Behind the sweeping roller of a floor robot, a rubber lip wipes the floor. This part holds the lip down on the roller's guard.

Take heights from the floor and x rearward from the robot's centre. The guard's upper face is at z 9.7. The lip lies on it, 1.5 mm thick, from x 37.3 to 52 and y −75 to 75, with 4.6 mm holes at x 47, y ±21 and ±63. At the same places 2.2 mm screws come up through the guard and end at z 14.

The chassis is overhead at z 16, and the guard's clips begin at x 53.5. In front, the skirt of the roller's housing comes down to the lip's top at z 11.2; its rear face is at x 41.2. The lip is dragged over grit and joints and must neither pull out nor buckle. Yearly need: 150,000.

The lip must be held along its length, not just at four points. A moulded ABS bar, 136 mm long, 8.5 mm wide and 1.5 mm thick, spreads the hold and ends 5 mm beyond the outer screws.

Four 4.4 mm pegs go down through the lip's holes and stand on the guard. They are as long as the lip is thick, so the screws tighten plastic on plastic and cannot squeeze the rubber into waves. The pegs also take the drag, so the lip does not depend on friction.

Above each peg a 5 mm boss rises to z 15.4, which leaves 0.6 mm under the chassis. The screw hole runs right through, and the screw finds 4.3 mm of thread. The rear edge at x 51 stays 2.5 mm clear of the clips, and the front edge at x 42.5 stays 1.3 mm clear of the housing's skirt. The mould parts at the bar's flat face.

The part in build123d (millimetres):

```python
"""Lip clamp."""

from build123d import *

CUT = Mode.SUBTRACT
DRAFT = 0.7
PILOT_S = 1.7
BOSS_S = 5.0
GUARD_Z = (7.5, 9.7)
LIP_SCREWS = [(47, y) for y in (-63, -21, 21, 63)]


def circles(d, *centres):
    with BuildSketch() as s:
        with Locations(*(centres or [(0, 0)])):
            Circle(d / 2)
    return s.sketch


def poly(*corners):
    """A polygon; a third number rounds that corner."""
    with BuildSketch() as s:
        with BuildLine():
            Polyline(*(c[:2] for c in corners), close=True)
        make_face()
        for c in corners:
            if len(c) > 2 and c[2]:
                fillet(s.vertices().sort_by_distance((*c[:2], 0))[0], c[2])
    return s.sketch


def rect(x0, x1, y0, y1, r=0):
    (x0, x1), (y0, y1) = sorted((x0, x1)), sorted((y0, y1))
    return poly((x0, y0, r), (x1, y0, r), (x1, y1, r), (x0, y1, r))


def prism(outline, z0, z1, slope=DRAFT):
    """The outline at z0, drawn to z1 and narrowing on the way by its draft."""
    if len(outline.faces()) > 1:
        return Part([prism(face, z0, z1, slope).solid() for face in outline.faces()])
    with BuildPart() as p:
        extrude(Pos(0, 0, z0) * outline, abs(z1 - z0), dir=(0, 0, 1 if z1 > z0 else -1))
        if slope:
            draft([f for f in p.faces() if abs(f.normal_at().Z) < 0.5], Plane((0, 0, z0), z_dir=(0, 0, z1 - z0)), slope)
    return p.part


def rise(outline, z0, z1, mode=Mode.ADD, slope=DRAFT):
    add(prism(outline, z0, z1, slope), mode=mode)


def flat(outline, z0, z1, mode=Mode.ADD):
    extrude(Pos(0, 0, z0) * outline, z1 - z0, dir=(0, 0, 1), mode=mode)


def pilots(d, centres, z, end):
    """Deep cored holes that open at z, with draft."""
    rise(circles(d + 0.05, *centres), z, end, CUT, 0.5)


SKIRT_Z = 11.2

with BuildPart() as p:
    flat(rect(42.5, 51, -68, 68, 1), SKIRT_Z, SKIRT_Z + 1.5)
    rise(circles(BOSS_S, *LIP_SCREWS), SKIRT_Z + 1.5, SKIRT_Z + 4.2)
    flat(circles(4.4, *LIP_SCREWS), GUARD_Z[1], SKIRT_Z)
    pilots(PILOT_S, LIP_SCREWS, GUARD_Z[1], 16)

result = p.part
```
